- Guides shielding gas round the wire of a robot's welding torch. It comes off by hand for each change of contact tip.
- Datum: front shoulder of a ceramic insulator, 24 mm across, measured toward the arc.
- Insulator thread: M20×1.5 male, from 2.5 to 23 mm.
- Gas enters from cross holes at 26 mm.
- Contact tip: 8 mm thick from 39 to 53 mm, then tapering to 5 mm at its end, at 61 mm. Its holder is 11 mm thick from 23 to 39 mm, with a 12 mm shoulder at 23 mm. Both are live, while the nozzle is dead. Keep at least 3 mm of air to them.
- The tip's end must be sheltered by the nozzle.
- Arc heat and constant spatter at up to 350 A.
- 400 a year for new robots.

Arc heat settles the material: copper carries it back from the mouth fastest. A nickel layer of 5 µm makes spatter easier to knock off.

The part is 62 mm long, so its mouth stands 1 mm past the contact tip. Outside it is 24 mm, flush with the insulator, and narrows to 20.5 mm at the end for access to the joint.

Inside, an M20×1.5 thread runs from 3 to 26 mm, longer than the insulator's, so the nozzle seats on the shoulder and not on the thread's end. Beyond it the bore is 18.5 mm, which gives the gas room to spread round the tip. It then narrows to 16 mm over the last stretch. The smallest gap to live metal is about 3.2 mm, between the thread and the shoulder of the tip's holder. At the tip itself it is 4.3 mm, where the taper begins.

All of this is round, so it is turned from bar in copper, tapped and tumbled. The wall of 2.75 mm at the middle is stiff enough to grip by hand.

CAD program (FreeCAD, mm):

```python
"""Nozzle. z points toward the arc, and the datum, the insulator's front shoulder, lies at z = 21."""

import FreeCAD as App
import Part
from FreeCAD import Vector

NOZZLE = [(20.5, 21), (24, 21, 0.4), (24, 70), (20.5, 83), (16, 83), (16, 76), (18.5, 68), (18.5, 47), (20, 47), (20, 24), (20.5, 24)]


def broken(profile):
    """A profile as points (radius, 0, z), with its chamfers worked out."""
    points, out = [Vector(d / 2, 0, z) for d, z, *_ in profile], []
    for k, (point, (_, _, *edge)) in enumerate(zip(points, profile)):
        near = (points[k - 1], points[(k + 1) % len(points)])
        out += [point + (other - point).normalize() * edge[0] for other in near] if edge else [point]
    return out


def turned(profile):
    points = broken(profile)
    face = Part.Face(Part.makePolygon(points + points[:1]))
    return face.revolve(Vector(0, 0, 0), Vector(0, 0, 1), 360)


result = turned(NOZZLE)
Part.show(result)
```
